A 135 g robot car drives on smooth desks and floors, and its two driven wheels need grip. This part goes round a rigid wheel.

- Rolling diameter once fitted: 34 to 35 mm.
- Wheel's rim: 28.2 mm diameter and 6.5 mm wide. A central ridge rises to 29.8 mm; it is 2 mm wide at its foot, and its edges stand at 29.2 mm. Fillets of 0.4 mm radius join its flanks to the rim.
- Weight on each wheel: 0.45 N. Driving force in normal use: about 0.2 N.
- It must not creep sideways off the rim when the car spins on the spot.
- It is fitted by hand, without glue.
- The maker needs 40,000 a year.

Grip on a smooth desk and fitting by hand both point to rubber. Natural rubber, pressed and cured in a two-plate mould, stretches enough to be stripped off the core's own ridge.

The bore is moulded at 27.5 mm, 0.7 mm under the rim, so the fitted tyre stays stretched by 2.5% and holds itself on. The tread is moulded at 34 mm and grows by about half a millimetre with it. Going over the 29.8 mm ridge stretches it by about 8%, which fingers can manage. A matching groove, undersized by the same 0.7 mm, locks on the ridge and stops the tyre walking sideways in a spin. The groove's edges are rounded by 0.4 mm.

The tread has 64 cross slots, 0.6 mm wide and 0.4 mm deep. At least 2 mm of rubber remains between slot and groove. The shoulders have a 0.6 mm radius.

CAD program (build123d, mm):

```python
"""Tyre."""

from build123d import *

LEAD_IN = 0.3
ROOT = 0.4  # radius on the groove's edges, to match the fillets at the foot of the wheel's ridge
TYRE_D = 34
WHEEL_W = 6.5
RIM_D = 28.2
BEAD_D, BEAD_W = 29.8, 2  # rib that keeps the tyre on the rim
TYRE_STRETCH = 0.7  # the bore is moulded this much under the rim; the tread, which grows with it, is drawn unstretched
TYRE_SHOULDER = 0.6
TREADS, TREAD_W, TREAD_DEPTH = 64, 0.6, 0.4

half, bore, groove = WHEEL_W / 2, (RIM_D - TYRE_STRETCH) / 2, (BEAD_D - TYRE_STRETCH) / 2
with BuildPart() as tyre:
    with BuildSketch(Plane.XZ) as section:
        inside = [(groove, 0), (groove - LEAD_IN, BEAD_W / 2), (bore, BEAD_W / 2), (bore, half)]
        Polygon(*inside, (TYRE_D / 2, half), (TYRE_D / 2, -half), *[(r, -z) for r, z in inside[:0:-1]], align=None)
        fillet(section.vertices().group_by(Axis.X)[-1], TYRE_SHOULDER)
        fillet(section.vertices().group_by(Axis.X)[0].sort_by(Axis.Y)[1:3], ROOT)
    revolve(axis=Axis.Z)
    with PolarLocations(TYRE_D / 2, TREADS, 180 / TREADS):
        Box(2 * TREAD_DEPTH, TREAD_W, WHEEL_W + 1, mode=Mode.SUBTRACT)

result = tyre.part
```
